The roots of two soft fingers need a guard round them, and their rail needs a floor. Datum: the front face of the hub base, 100 × 80 mm, with a 64 mm wide window across it. A column in the middle of the window, 25 mm along x and 44 mm along y, ends flush with this face.

- Base: M4 inserts at (±38.5, ±20); 4 mm pins at (38.5, 8) and (-38.5, -8), standing 7 mm out; a 4 mm air hole on the axis, sealed on the base's side.
- Rail: 88 × 66 mm, screwed through this piece into the inserts. In the middle of each long side a bay 33 mm wide is cut away, in to y = ±12. Its pin holes take 3 mm of pin. Its air inlet has a plain face.
- Finger holders on the rail reach x = ±45 and y = ±34. The fingers start 21 mm above the rail's seat and swell to x = ±44.5; in a hard grip they lean out.
- A 200 N crate knock on the long side, 23 mm ahead.
- Jet wash at 80 °C must drain; cold store at -20 °C.
- 300 a year.

The soft fingers may touch this guard, so I want a slippery plastic without sharp edges: acetal, milled from block and tumbled.

The floor is 4 mm thick, which leaves 3 mm of the pins for the rail. It is also all the acetal that the rail's screws clamp, so it can creep little. A groove round the 4 mm air hole takes the rail's O-ring.

The skirt stands 33.5 mm high, 8.5 mm past the start of the fingers. Its walls are 3.5 mm at the ends and 4 mm along the sides, leaving a room of 93 × 72 mm round the holders. The inner rim is rounded to 2 mm, where a finger may lean. Between the fingers the rim dips to 24 mm.

For the knock I count 40 mm of side wall: 200 × 19 / (40 × 4² / 6) = 36 MPa, against about 60 for acetal. Two 10.5 mm holes at y = ±28 let water through into the window.

CAD program (FreeCAD, mm):

```python
"""Hub tray. Front half of the hub: a skirt round the finger roots, on the floor that carries the rail."""

import FreeCAD as App
import Part
from FreeCAD import Vector

LEAD_IN, BREAK = 0.5, 0.3  # chamfers: of pilots, bores and rims; of small holes and thin lands
CLEAR = {3: 3.4, 4: 4.5, 5: 5.5, 6: 6.6}  # ISO 273 medium clearance holes
PIN_SLIP = 0.1  # a dowel's hole in the piece that comes off
CORD, GROOVE_W, GROOVE_DEPTH = 1.5, 2, 1.1  # every O-ring and its groove
DOWEL_D = 4
HUB_W, HUB_D, HUB_R = 100, 80, 17
POST_X = 38.5
POST_Y = 20
PIN_Y = 8
AIR_D, AIR_SEAL = 4, 7
TRAY_H, NOTCH_Z, NOTCH_FOOT, NOTCH_TOP, NOTCH_R = 33.5, 24, 24.5, 33, 6
TRAY_END, TRAY_SIDE, TRAY_FLOOR, FLOOR_R = 3.5, 4, 4, 2
RIM_R = 2  # inside the rim, where a finger's root leans in a hard grip at the widest spacing
FLUSH_D, FLUSH_Y = 10.5, 28  # two holes let wash water from the window through the tray
ROOM_W, ROOM_D, ROOM_R = HUB_W - 2 * TRAY_END, HUB_D - 2 * TRAY_SIDE, HUB_R - TRAY_END


def four(x, y):
    return [(x, y), (-x, y), (-x, -y), (x, -y)]


POST_HOLES = four(POST_X, POST_Y)
HUB_PINS = four(POST_X, PIN_Y)[::2]
FLUSH_HOLES = [(0, FLUSH_Y), (0, -FLUSH_Y)]


def rounded_block(w, d, r, z, h):
    """A block centred on Z that stands on height z, with its upright edges rounded."""
    block = Part.makeBox(w, d, h, Vector(-w / 2, -d / 2, z))
    return block.makeFillet(r, [e for e in block.Edges if e.BoundBox.ZLength > h / 2])


def edges_at(shape, z):
    """The edges that lie at height z."""
    return [e for e in shape.Edges if abs(e.CenterOfMass.z - z) < 1e-4]


def top_wires(shape):
    """The wires of the topmost face, the inner one first."""
    top = max(shape.Faces, key=lambda f: f.CenterOfMass.z)
    return sorted(top.Wires, key=lambda w: w.Length)


def holes(points, d, depth, lead_in=0.0):
    """What the tool takes out at each point of the underside: a hole and its chamfer."""
    one = Part.makeCylinder(d / 2, depth)
    if lead_in:
        one = one.fuse(Part.makeCone(d / 2 + lead_in, d / 2, lead_in))
    return [one.translated(Vector(x, y, 0)) for x, y in points]


def seal_groove(z, way, ring):
    """The groove for an O-ring of that bore, in the face at z; way is the side on which the piece lies."""
    inner, outer = (ring + CORD - GROOVE_W) / 2, (ring + CORD + GROOVE_W) / 2
    base = Vector(0, 0, min(z, z + way * GROOVE_DEPTH))
    return Part.makeCylinder(outer, GROOVE_DEPTH, base).cut(Part.makeCylinder(inner, GROOVE_DEPTH, base))


tray = rounded_block(HUB_W, HUB_D, HUB_R, 0, TRAY_H)
tray = tray.makeChamfer(BREAK, edges_at(tray, 0))
tray = tray.cut(rounded_block(ROOM_W, ROOM_D, ROOM_R, TRAY_FLOOR, TRAY_H))
tray = tray.makeFillet(FLOOR_R, edges_at(tray, TRAY_FLOOR))
tray = tray.makeFillet(RIM_R, top_wires(tray)[0].Edges)
tray = tray.makeChamfer(LEAD_IN, top_wires(tray)[-1].Edges)

# The rim dips between the fingers
half = [(NOTCH_FOOT, NOTCH_Z), (NOTCH_TOP, TRAY_H), (HUB_W, TRAY_H), (HUB_W, 2 * TRAY_H)]
outline = half + [(-x, z) for x, z in half[::-1]]
points = [Vector(x, -HUB_D, z) for x, z in outline]
notch = Part.Face(Part.makePolygon(points + points[:1])).extrude(Vector(0, 2 * HUB_D, 0))
notch = notch.makeFillet(
    NOTCH_R,
    [e for e in notch.Edges if e.BoundBox.YLength > HUB_D and abs(e.CenterOfMass.x) < HUB_W / 2],
)
tray = tray.cut(notch)

tools = holes(FLUSH_HOLES, FLUSH_D, TRAY_FLOOR)
tools += holes(POST_HOLES, CLEAR[4], TRAY_FLOOR)
tools += holes(HUB_PINS, DOWEL_D + PIN_SLIP, TRAY_FLOOR, BREAK)
tools += holes([(0, 0)], AIR_D, TRAY_FLOOR)
tools.append(seal_groove(TRAY_FLOOR, -1, AIR_SEAL))
for tool in tools:
    tray = tray.cut(tool)

result = tray.removeSplitter()
Part.show(result)
```
